A quadcopter's rotor drives are armed by a latching push button that an operator works with a thumb from the front, in all weathers. The button has an M12 body 24 mm long, a 13 mm head and a panel nut 14 mm across flats and 2 mm thick; it must lie level under a 2 mm plate, its axis 12 mm below the plate's underside, and everything should stay within 25 mm of that underside to keep clear of the cargo box. The plate has two 2.4 mm holes for the holder, 12 mm apart in line with the button's axis. One hundred aircraft a year need one each.

The button wants a panel, but the plate lies parallel to its axis. So I hang a short tube under the plate and let the head and the nut clamp its two ends.

The tube is 20 mm long. With the 2 mm nut that uses 22 of the body's 24 mm. Its bore is 12.3 mm and its outside 19 mm, which gives the nut's corners a full seat. It reaches 21.5 mm below the plate.

A 10 mm wide neck joins tube and plate. A thumb's push runs along the axis, and the neck is as long as the tube, so it is stiff in that direction.

Two 2.2 mm tapping screws come down through the plate into 1.7 mm pilots. Nearly 6 mm of nylon lies over the bore, and screws 6.5 mm long enter it by 4.5 mm, so they stop short of the button.

Sintered PA12 suits the one-off shape and doesn't rust.

CAD program (FreeCAD, mm):

```python
"""Button holder. It hangs under the payload plate (z = 0)."""

import math

import FreeCAD as App
import Part
from FreeCAD import Vector

SMALL_PILOT = 1.7
BUTTON_DROP = 10
HOLDER_D = 19
HOLDER_L = 20
BUTTON_D = 12
BUTTON_PLAY = 0.3
HOLDER_SCREWS = [(0, -6), (0, 6)]

neck = 10 / 2
y = -HOLDER_L / 2
center_z = -BUTTON_DROP - 2
joint_z = center_z + math.sqrt((HOLDER_D / 2) ** 2 - neck ** 2)

top = Part.makePolygon([
    Vector(-neck, y, joint_z),
    Vector(-neck, y, 0),
    Vector(neck, y, 0),
    Vector(neck, y, joint_z),
])
ring = Part.Arc(
    Vector(neck, y, joint_z),
    Vector(0, y, center_z - HOLDER_D / 2),
    Vector(-neck, y, joint_z),
).toShape()
profile = Part.Face(Part.Wire(top.Edges + [ring]))
holder = profile.extrude(Vector(0, HOLDER_L, 0))

holder = holder.cut(Part.makeCylinder(
    (BUTTON_D + BUTTON_PLAY) / 2, HOLDER_L + 2,
    Vector(0, y - 1, center_z), Vector(0, 1, 0)))
for sx, sy in HOLDER_SCREWS:
    holder = holder.cut(Part.makeCylinder(
        SMALL_PILOT / 2, BUTTON_DROP, Vector(sx, sy, -BUTTON_DROP)))

result = holder
Part.show(result)
```
